A cargo box on a delivery robot is open at the rear for its drawer, so nothing holds up the rear end of its plastic lid. This part bridges the gap.

- It rests on two level flanges of the box's case, 2 mm thick. Their inner edges are 169 mm from the centre line and their outer edges 190 mm, with 4.5 mm holes at ±177 mm.
- The lid's inner roof is 11 mm above the flanges.
- The lid has screw bosses at ±177 and ±60 mm, on the part's own centre line. They end 2 mm above the flanges. Screws come from below.
- Front to back there is room from 17 mm ahead of that line to 22 mm behind it, where the top lip of the closed drawer's face begins. The lip also runs along both sides, above the flanges, and leaves room to 183 mm from the centre line.
- The drawer's rim passes 7 mm below the flanges' top.
- Someone leans on the lid with 100 N at mid-span; the part may sag 1 mm at most.
- 4,000 a year.

Stiffness decides this one. A flat strip of 2 mm steel, 30 mm wide, would sag about 19 mm over the 338 mm between the flanges. With both long edges folded up it becomes a channel 11 mm high with some 900 mm⁴, and 100 N bends it by 0.4 mm.

The 11 mm also fill the space exactly: the web lies on the flanges, and the lid's roof rests on the edges of the two legs. Only screw heads hang lower: the inner two leave the drawer's rim about 3.5 mm, and the outer two, under the flanges, about 1.5 mm.

The web is 2 mm thick, which is where the lid's bosses end. Four 4.5 mm holes at ±177 and ±60 mm let the screws pull the lid down onto it. The outer two also pass through the flanges and hold the rail.

It is 364 mm long, laser cut, folded twice and zinc plated. No tool is needed.

CAD program (FreeCAD, mm):

```python
"""Lid rail. It lies on the case's flanges, and the lid lies on its two legs."""

import FreeCAD as App
import Part
from FreeCAD import Vector

WALL = 3
SHEET = 2  # every folded piece, and its inner bend radius
CLEAR = {3: 3.4, 4: 4.5, 5: 5.5, 6: 6.6, 8: 8.4, 10: 10.5}  # clearance holes
SIDES = (-1, 1)
LID_TOP = 332
LID_RAIL_X, LID_RAIL_W, LID_RAIL_SCREW_X = 182, 30, 60  # a channel across the case bears the lid's rear end
CASE_Z = (5, 318)
FLANGE_SCREW_X = 177


def bend(shape, y, z, radius):
    """Round the two long edges at (-y, z) and (y, z)."""
    edges = [
        e for e in shape.Edges
        if abs(abs(e.CenterOfMass.y) - y) < 1e-3 and abs(e.CenterOfMass.z - z) < 1e-3
    ]
    return shape.makeFillet(radius, edges)


LID_RAIL_ENDS, LID_RAIL_SCREWS = [[s * x for s in SIDES] for x in (FLANGE_SCREW_X, LID_RAIL_SCREW_X)]

height = LID_TOP - WALL - CASE_Z[1]
outer = LID_RAIL_W / 2
inner = outer - SHEET

section = [
    (-outer, height), (-outer, 0), (outer, 0), (outer, height),
    (inner, height), (inner, SHEET), (-inner, SHEET), (-inner, height),
]
points = [Vector(-LID_RAIL_X, y, z) for y, z in section]
rail = Part.Face(Part.makePolygon(points + points[:1])).extrude(Vector(2 * LID_RAIL_X, 0, 0))
rail = bend(rail, outer, 0, 2 * SHEET)
rail = bend(rail, inner, SHEET, SHEET)

for x in LID_RAIL_ENDS + LID_RAIL_SCREWS:
    rail = rail.cut(Part.makeCylinder(CLEAR[4] / 2, SHEET + 2, Vector(x, 0, -1)))

result = rail
Part.show(result)
```
